- Job: joins the large bevel wheel of a helicopter's main gearbox to the rotor mast, and passes the rotor's lift to a bearing above.
- Datum: heights up from the top of the lower bearing's inner ring, on which the part stands. The ring is 66 mm across, and the fixed case floor is level with it.
- Mast: ground tube, 55 mm outside, with 12 mm cross holes at 60 and 94, parallel to each other.
- Bevel wheel: its back rests at 20. Web 12 mm thick, centring bore 120 mm, eight 11 mm holes on a 142 mm circle.
- Lift bearing: a shim under its inner ring, 68 mm across, has its underside at 125.
- The pinion comes to within 84 mm of the axis.
- Load: 1,400 Nm at 608 rpm and 17.2 kN upward.
- Oil bath. 20 a year.

Torque enters at the wheel and leaves through the mast's two cross holes. Lift enters at those holes and leaves at the top face. One turned piece of 42CrMo4 keeps all these faces true to one bore.

The bore is 55.04 mm and slides over the ground mast. A 168 mm flange, 13 mm thick, takes eight M10 threads right through, and a 120 mm pilot centres the wheel. The flange runs 7 mm above the case floor. The ends are 65 and 67 mm across, so they bear only on the inner rings.

The barrel is 76 mm, with two flats 68 mm apart for the cross bolts' heads and nuts. That leaves 6.5 mm of wall. Each of the four bolt crossings carries 12.7 kN from torque and 4.3 kN from lift, 13.4 kN together. That is 13,400 / (12 x 6.5) = 172 MPa of bearing pressure, well within what this steel takes. The cross holes are reamed to 12.02 mm so that both bolts share the load.

CAD program (build123d, mm):

```python
"""Crown hub. z is the height above the ground, so the brief's datum lies at z = 1352."""

from collections import namedtuple
from build123d import *

Y = Vector(0, 1, 0)
Z = Vector(0, 0, 1)
SIDES = (-1, 1)
SLIP = 0.04  # play of a sliding fit, on the diameter: comes off the pilot, and is added to the bore
Gear = namedtuple("Gear", "module teeth mate face shift")
CROWN = Gear(4.25, 59, 15, 42, -0.3)
CASE_FLOOR = 1352
LID_BEARING_Z = 1478
LIFT_SHIM = 1
CROWN_BACK, CROWN_WEB, CROWN_PILOT, CROWN_BOLTS, CROSS_BOLT_Z = 1372, 12, 120, 71, (1412, 1446)
MAST_D = 55
AZIMUTH = 3 * 360 / CROWN.teeth
DOWN = (Align.CENTER, Align.CENTER, Align.MAX)
CUT = Mode.SUBTRACT


def at(point, way=Z, along=None):
    """A place whose z points along way, and whose x along along."""
    return Location(Plane(point, x_dir=along, z_dir=way))


def around(radius, count, z=0, start=0):
    return [Rot(0, 0, start + 360 * k / count) * Pos(radius, 0, z) for k in range(count)]


def outline(points, plane=Plane.XY, radius=0):
    with BuildSketch(plane) as s:
        with BuildLine():
            Polyline(*points, close=True)
        make_face()
        if radius:
            fillet(s.vertices(), radius)
    return s.sketch


def section(points, edge=0.5, lead=()):
    """The half section of a turned piece from (diameter, z), its square outside corners chamfered.
    lead: the diameters that enter a fit or a thread; the other edges are then only deburred."""
    ring, out = [Vector(d / 2, z) for d, z in points], []
    turn = sum(a.cross(b).Z for a, b in zip(ring, ring[1:] + ring[:1]))
    for a, b, c in zip(ring[-1:] + ring, ring, ring[1:] + ring[:1]):
        u, v = (a - b).normalized(), (c - b).normalized()
        square = b.X > 0 and abs(u.dot(v)) < 1e-6 and v.cross(u).Z * turn > 0 and (not lead or 2 * b.X in lead)
        out += [b + u * edge, b + v * edge] if edge and square and min((a - b).length, (c - b).length) > 2.5 * edge else [b]
    return outline([(p.X, p.Y) for p in out], Plane.XZ)


def steps(start, *runs):
    """(diameter, z) along a stepped shaft or bore, from runs of (diameter, the z where it ends)."""
    return [p for (d, end), begin in zip(runs, (start, *(z for _, z in runs))) for p in ((d, begin), (d, end))]


def turned(outside, bore=0, edge=0.5, lead=()):
    """The section between an outside and a bore, both listed with z rising; the bore may be one diameter."""
    inside = bore if isinstance(bore, list) else [(bore, outside[0][1]), (bore, outside[-1][1])]
    return section(outside + inside[::-1], edge, lead)


def drill(places, d, depth):
    with Locations(*places):
        Cylinder(d / 2, depth, align=DOWN, mode=CUT)


def pierce(places, d, reach=10):
    with Locations(*places):
        Cylinder(d / 2, 2 * reach, mode=CUT)


def block(x, y, z, radius=0, mode=Mode.ADD):
    """A box between the pairs x, y and z, its upright edges rounded."""
    box = Solid.make_box(x[1] - x[0], y[1] - y[0], z[1] - z[0], Plane((x[0], y[0], z[0])))
    add(box.fillet(radius, box.edges().filter_by(Axis.Z)) if radius else box, mode=mode)


ROTOR = Rot(0, 0, AZIMUTH)
CROWN_SCREWS = around(CROWN_BOLTS, 8, CROWN_BACK + CROWN_WEB)
CROWN_FLATS = 68

with BuildPart() as p:
    revolve(turned(steps(CASE_FLOOR, (65, CROWN_BACK - 13), (168, CROWN_BACK), (CROWN_PILOT - SLIP, CROWN_BACK + 8), (76, LID_BEARING_Z - 8), (67, LID_BEARING_Z - LIFT_SHIM)), MAST_D + SLIP,
                   lead=[CROWN_PILOT - SLIP, MAST_D + SLIP]), Axis.Z)
    for side in SIDES:
        block((-40, 40), sorted((side * CROWN_FLATS / 2, side * 50)), (CROSS_BOLT_Z[0] - 16, LID_BEARING_Z), mode=CUT)
    pierce([at((0, 0, z), Y) for z in CROSS_BOLT_Z], 12.02, 50)
    drill([ROTOR.inverse() * q * Pos(0, 0, -CROWN_WEB) for q in CROWN_SCREWS], 10, 13)

result = p.part
```
